- Closes one side of a robot-like arm's elbow against fingers and dust; carries only knocks.
- Datum: elbow axis and the arm's middle plane; z runs up, away from the upper tube, and x away from the forearm; angles run from x towards z.
- The other cover ends 0.2 mm short of the middle plane: a drum Ø88 with a 9 mm edge round, and a neck Ø48 down to z = -50.
- Inside, a metal fork has its face 13 mm from the plane, with M3 threads at radius 21, at 130 and 180°.
- A Ø19 shaft comes out on the axis.
- A Ø8 stop pin comes out at radius 21 and sweeps from -60 to 50°.
- Two 4 mm cables come out side by side at x = -2.1 and 2.1, z = -23, and run on into the forearm, which swings.
- The forearm's cover sweeps past 25 mm from the plane.
- 100 a year.

Three things come out through this cover, all of them moving, and at a hundred a year I print it in PA12 and paint it. A mould for one small shell wouldn't pay.

The shell repeats the other cover's drum and neck with a 2 mm wall. It stops 0.2 mm short of the middle plane, so the two never bind. Its face lies at 23.5 mm, 1.5 mm clear of the passing forearm. The neck's round stands 0.5 mm proud of that face, which leaves 1 mm there.

The shaft gets a 21 mm hole. The stop pin gets an arc slot 10 mm wide, which leaves 1 mm all round, so the pin never touches plastic. The cables pass a 13 mm hole. The forearm draws them against its rim whenever the elbow bends, and a square rim would chafe their sheaths, so both edges of this hole have a 0.8 mm round. The neck's round would cross the rim and break these rounds, so the wall about the hole is a flat disc, 20 mm across and level with the face.

Two posts, 9 mm thick, reach in to the fork's face. Their M3 screws sit in 6 mm counterbores with 3 mm of nylon under the heads.

CAD program (CadQuery, mm):

```python
"""Elbow far cover."""

import math
import cadquery as cq

DROOP = 8.5
WALL, SEAM = 2, 0.2  # small covers, and the gap to each side of their seams
ELBOW_R, ELBOW_W, ELBOW_EDGE, ELBOW_NECK_D, ELBOW_NECK_Z = 44, 47, 9, 48, -50
CLEAR = {2: 2.4, 2.5: 2.9, 3: 3.4, 4: 4.5, 5: 5.5, 6: 6.6}


def polar(r, angle):
    return (r * math.cos(math.radians(angle)), r * math.sin(math.radians(angle)))


def arc_slot(r, start, end, width, y, depth):
    """A curved slot about y, drawn in x, z, from y on by depth."""
    inner, outer = r - width / 2, r + width / 2
    middle = (start + end) / 2
    return (
        cq.Workplane("XZ", origin=(0, y, 0))
        .moveTo(*polar(outer, start))
        .threePointArc(polar(outer, middle), polar(outer, end))
        .tangentArcPoint(polar(inner, end), relative=False)
        .threePointArc(polar(inner, middle), polar(inner, start))
        .tangentArcPoint(polar(outer, start), relative=False)
        .close()
        .extrude(-depth)
    )


def post(spots, y, d, height):
    """Cylinders along y at spots (x, z), from y on by height."""
    return cq.Workplane("XZ", origin=(0, y, 0)).pushPoints(spots).circle(d / 2).extrude(-height)


def drum_body(r, width, edge, neck_d, neck_z, inset):
    """A drum about y with round edges and a neck below."""
    neck = (
        cq.Workplane("XY", origin=(0, 0, neck_z - inset))
        .circle(neck_d / 2 - inset)
        .extrude(-neck_z - r / 2)
    )
    return (
        cq.Workplane("XZ")
        .circle(r - inset)
        .extrude(width / 2 - inset, both=True)
        .edges("%CIRCLE")
        .fillet(edge - inset)
        .union(neck)
    )


def elbow_body(inset=0):
    return drum_body(ELBOW_R, ELBOW_W, ELBOW_EDGE, ELBOW_NECK_D, ELBOW_NECK_Z, inset)


ELBOW_RANGE = (-50 + DROOP, 60 + DROOP)
HARNESS_HOLE = 10
CABLE_RIM_D, CABLE_EDGE = 20, 0.8  # the flat wall about the cables' hole, and the round on the hole's edges
FORK_Y = (-14, 13)
ELBOW_STOP_R, ELBOW_STOP_D, ELBOW_HARNESS_Z = 21, 8, -23
ELBOW_SLOT = [DROOP - a for a in ELBOW_RANGE[::-1]]
FAR_COVER_SCREWS = [polar(21, a) for a in (130, 180)]


def elbow_cover(screws, post_d):
    other_side = cq.Workplane("XZ", origin=(0, SEAM, 0)).rect(200, 200).extrude(100)
    posts = post(screws, FORK_Y[1], post_d, ELBOW_W / 2 - WALL / 2 - FORK_Y[1])
    return elbow_body().cut(elbow_body(WALL)).cut(other_side).union(posts)


def make_elbow_far_cover():
    face = ELBOW_W / 2
    cables = (-1.5, ELBOW_HARNESS_Z)
    rim = (  # flat, as the neck's round would cross the hole's edges
        cq.Workplane("XZ", origin=(cables[0], face - WALL, cables[1]))
        .circle(CABLE_RIM_D / 2)
        .circle((HARNESS_HOLE + 3) / 2)
        .extrude(-WALL)
        .edges("%CIRCLE")
        .edges(cq.selectors.RadiusNthSelector(0))
        .fillet(CABLE_EDGE)  # the cables are drawn against these
    )
    return (
        elbow_cover(FAR_COVER_SCREWS, 9)
        .cut(post(FAR_COVER_SCREWS, FORK_Y[1], CLEAR[3], 12))
        .cut(post(FAR_COVER_SCREWS, FORK_Y[1] + 3, 6, 12))
        .cut(post([(0, 0)], face - WALL - 1, 21, WALL + 1))
        .cut(post([cables], face - WALL - 1, CABLE_RIM_D, WALL + 2))
        .union(rim)
        .cut(arc_slot(ELBOW_STOP_R, *ELBOW_SLOT, ELBOW_STOP_D + 2, face - WALL - 1, WALL + 1))
    )


result = make_elbow_far_cover()
```
